This plate closes the motor end of a ball-screw axis and holds the screw's fixed bearings. Datum: the body's end face (y 0, positive into the body), its mounting face (z 0) and centreline.

- **Body:** 100 mm wide, 42 high; M3 threads at (x ±43, z 4.5) and (±46, 38), dowels at (±29, 5).
- **Bearings:** a matched pair, 28 mm outside, 16 long together, axis at z 39.
- **Bearing cap:** spigot 2.4 mm, to stand 0.4 mm off when clamped; four M3 on a 36 mm circle.
- **Motor housing:** 57 mm square, four M4 on a 47.1 mm square.
- **Cover:** underside at z 65.5; two M3 at x ±14.5, y 6.5.
- **Buffer:** M4 stud, 8 mm long, at z 57. The nut stops at y 30.

Rails begin at y 8, x 23 to 35. Thrust peaks at 1,200 N both ways. 200 a year.

The bearing seat must line up with the body's dowels, so both are machined in one set-up from one block of 6061-T6. A separate bearing housing would add a joint to that chain.

The plate is 12 mm thick, too thin for a 16 mm bearing pair. A boss 38 mm wide reaches 13 mm into the body between the rails. The 28 mm seat is 18 mm deep from the outer face: 16 for the bearings and 2 for the cap's spigot, which leaves the 0.4 mm clamping gap. Behind it stands a 7 mm shoulder with a 23 mm opening.

Thrust into the body rests on that shoulder. Thrust toward the motor pulls 300 N on each of the cap's four M3 screws. It acts level with the upper two body screws, so those take about 600 N each.

The boss also carries the cover's two screws and the buffer. The buffer's tip ends at y 21, 9 mm short of the nut. Body screw heads are sunk 3.2 mm. The finish is black anodised.

The model, in CadQuery:

```python
"""Y head plate."""

import math
import cadquery as cq

PITCH = {3: 0.5, 4: 0.7}
CLEARANCE = {3: 3.4}
COUNTERBORE = {3: 6}
LEAD_IN, DRILL_ANGLE = 0.4, 118
DOWEL_D = 3
DOWEL_SLIP = 0.03


def tapped(m, depth):
    """A blind tapped hole with its pilot hole, running down from the origin."""
    d, drill_depth = m - PITCH[m], depth + 3 * PITCH[m]
    tip = d / 2 / math.tan(math.radians(DRILL_ANGLE / 2))
    return (
        cq.Workplane("XZ")
        .polyline([
            (0, 0), (m / 2, 0), (m / 2, -depth), (d / 2, -depth),
            (d / 2, -drill_depth), (0, -drill_depth - tip),
        ])
        .close()
        .revolve(360, (0, 0, 0), (0, 1, 0))
        .val()
    )


def pair(half, middle=0):
    return (middle - half, middle + half)


def symmetric(half):
    return [*half, *[(-x, z) for x, z in reversed(half)]]


MOTOR_HOLES = 47.14 / 2
BEARING_OUTSIDE, BEARING_WIDTH = 28, 8
CLAMP_GAP = 0.4  # a thrust pair's cap bears on the outer rings and stands this far off its housing
COVER_T = 1.5


def cap_outline(wide, wall, half, flat, top, drop):
    return symmetric([(wide, 0), (wide, wall), (half, wall), (half, top - drop), (flat, top)])


CAP_NECK_R = 5.5
Y_HALF = 50
Y_WALL = 42
Y_TOP = 67
Y_CROWN = (41, 24, Y_TOP, 5)
Y_AXIS = 39
Y_RAIL_X = 29
Y_CAP_OUTLINE = cap_outline(Y_HALF, Y_WALL, *Y_CROWN)
Y_HEAD_T = 12
Y_HEAD_BOSS = 13
Y_BOSS_OUTLINE = symmetric([(19, 19), (19, Y_TOP - COVER_T)])
Y_PORTS, Y_DOWELS = symmetric([(43, 4.5), (46, 38)]), [(x, 5) for x in pair(Y_RAIL_X)]
Y_COVER_SCREWS = [(x, 6.5) for x in pair(14.5)]
Y_CAP_SPIGOT = 2.4
Y_CAP_BORE = 23
Y_SHOULDER = Y_CAP_SPIGOT - CLAMP_GAP + 2 * BEARING_WIDTH - Y_HEAD_T
Y_BUFFER_Z = 57

front = cq.Workplane("XZ", origin=(0, -Y_HEAD_T, 0))
front_axis = cq.Workplane("XZ", origin=(0, -Y_HEAD_T, Y_AXIS))
boss_back = cq.Workplane("ZX", origin=(0, Y_HEAD_BOSS, Y_BUFFER_Z))
boss_top = cq.Workplane("XY", origin=(0, 0, Y_TOP - COVER_T))

cap_tap = tapped(3, 7.5)
buffer_tap = tapped(4, 7.5)
cover_tap = tapped(3, 5.5)

# plate, with its two inside corners rounded
neck_x = Y_CROWN[0]
piece = (
    cq.Workplane("XZ")
    .polyline(Y_CAP_OUTLINE)
    .close()
    .extrude(Y_HEAD_T)
    .edges("|Y")
    .edges(cq.selectors.BoxSelector(
        (-neck_x - 1, -Y_HEAD_T, Y_WALL - 1), (neck_x + 1, 0, Y_WALL + 1)))
    .fillet(CAP_NECK_R)
)

# boss
piece = piece.union(
    cq.Workplane("XZ", origin=(0, Y_HEAD_BOSS, 0))
    .polyline(Y_BOSS_OUTLINE)
    .close()
    .extrude(Y_HEAD_BOSS)
)

# body screws and dowels
piece = (
    piece.copyWorkplane(front)
    .pushPoints(Y_PORTS)
    .cboreHole(CLEARANCE[3], COUNTERBORE[3], 3.2)
    .copyWorkplane(front)
    .pushPoints(Y_DOWELS)
    .cskHole(DOWEL_D + DOWEL_SLIP, DOWEL_D + DOWEL_SLIP + 2 * LEAD_IN, 90)
)

# screw and bearings
piece = (
    piece.copyWorkplane(front_axis)
    .pushPoints([(0, 0)])
    .hole(Y_CAP_BORE)
    .copyWorkplane(front_axis)
    .pushPoints([(0, 0)])
    .cskHole(BEARING_OUTSIDE, BEARING_OUTSIDE + 2 * LEAD_IN, 90, depth=Y_SHOULDER + Y_HEAD_T)
)

# cap and motor housing
piece = (
    piece.copyWorkplane(front_axis)
    .polarArray(36 / 2, 45, 360, 4)
    .cutEach(lambda loc: cap_tap.moved(loc), True)
    .copyWorkplane(front_axis)
    .rarray(2 * MOTOR_HOLES, 2 * MOTOR_HOLES, 2, 2)
    .hole(4)
)

# buffer and cover
piece = (
    piece.copyWorkplane(boss_back)
    .pushPoints([(0, 0)])
    .cutEach(lambda loc: buffer_tap.moved(loc), True)
    .copyWorkplane(boss_top)
    .pushPoints(Y_COVER_SCREWS)
    .cutEach(lambda loc: cover_tap.moved(loc), True)
)

result = piece
```
